At the nose of a drone, a small camera is held between two upright plates. Design one plate that serves on either side.

- It stands between two hub plates, 30 mm apart and 2 mm thick. Take the datum midway between them, and midway between two slots in each.
- The slots are 2.3 mm wide and 6.3 mm long, centred 6 mm ahead of and behind the datum. Cross cuts at their ends clear the corners of the cutter's radius. The hub plates, once screwed together, trap whatever stands in them.
- The camera pivots on an M2 screw 11 mm ahead of the datum, at mid-height. A second M2 screw, 7 mm from the pivot, must lock the tilt anywhere up to 40 degrees. When the camera is level it stands directly above the pivot for upward tilt, or below it for downward.
- The camera is light; the plate sees vibration and outdoor damp.
- 600 are needed a year.

With hub plates above and below, the plate needs no screws of its own. Two tenons at each end drop into the slots, and the shoulders beside them fill the 30 mm gap. The tenons are 6 mm long and 2 mm high, so they end flush with the hub plates' outer faces. Their tips are chamfered by 0.5 mm to find the slots.

The material is 2 mm FR4, drilled and routed. A round cutter leaves a radius in every inside corner, which would hold the shoulder off its seat, so a 2.2 mm relief is cut beside each tenon.

The pivot is a plain 2.2 mm hole. Arc slots of 7 mm radius give 40 degrees of tilt, upward above it and downward below. Since the plate is flat and cut straight through, one shape fits both sides of the camera, and as it is the same above and below its middle, it stands either way up. The front edge bows forward by 3.5 mm, which leaves material ahead of the pivot.

CAD program (CadQuery, mm):

```python
"""Camera plate. Lies flat, with the nose toward +x and the tenons along y, and stands either way up."""

import math

import cadquery as cq

GAP = 30  # between the hub plates
PLATE_T = 2  # top, bottom and camera plates
M2_CLEAR = 2.2
LEAD_IN = 0.5
TENON_PITCH, TENON_L = 12, 6
CAMERA_PLATE_L, CAMERA_PLATE_BOW = 25, 3.5  # both edges bow forward
PIVOT_AHEAD = 11  # of the middle
SHOULDER_RELIEF_D = 2.2
CAMERA_TILT, TILT_SLOT_R = 40, 7  # the camera's second screw locks its tilt in an arc above or below the pivot

end, top = CAMERA_PLATE_L / 2, GAP / 2
relief_r = SHOULDER_RELIEF_D / 2

# counterclockwise: each tenoned side, then the bowed edge that follows it
outline = cq.Workplane("XY").moveTo(-end, -top)
for side in (-1, 1):
    step = -side  # direction of travel along x
    y, tip = side * top, side * (top + PLATE_T)
    for middle in (-step * TENON_PITCH / 2, step * TENON_PITCH / 2):
        a, b = middle - step * TENON_L / 2, middle + step * TENON_L / 2
        outline = (
            outline.lineTo(a - step * SHOULDER_RELIEF_D, y)
            .threePointArc((a - step * relief_r, y - side * relief_r), (a, y))
            .lineTo(a, tip - side * LEAD_IN)
            .lineTo(a + step * LEAD_IN, tip)
            .lineTo(b - step * LEAD_IN, tip)
            .lineTo(b, tip - side * LEAD_IN)
            .lineTo(b, y)
            .threePointArc((b + step * relief_r, y - side * relief_r), (b + step * SHOULDER_RELIEF_D, y))
        )
    outline = outline.lineTo(step * end, y).threePointArc((step * end + CAMERA_PLATE_BOW, 0), (step * end, -y))
plate = outline.close().extrude(PLATE_T)

pivot = cq.Workplane("XY", origin=(PIVOT_AHEAD, 0, 0))
plate = plate.cut(pivot.circle(M2_CLEAR / 2).extrude(PLATE_T))


def polar(r, angle):
    return r * math.cos(math.radians(angle)), r * math.sin(math.radians(angle))


inner, outer = TILT_SLOT_R - M2_CLEAR / 2, TILT_SLOT_R + M2_CLEAR / 2
for side in (-1, 1):
    start, mid, stop = (side * (90 + t) for t in (0, CAMERA_TILT / 2, CAMERA_TILT))
    swing = (
        pivot.moveTo(*polar(outer, start))
        .threePointArc(polar(outer, mid), polar(outer, stop))
        .tangentArcPoint(polar(inner, stop), relative=False)
        .threePointArc(polar(inner, mid), polar(inner, start))
        .tangentArcPoint(polar(outer, start), relative=False)
        .close()
        .extrude(PLATE_T)
    )
    plate = plate.cut(swing)

result = plate
```
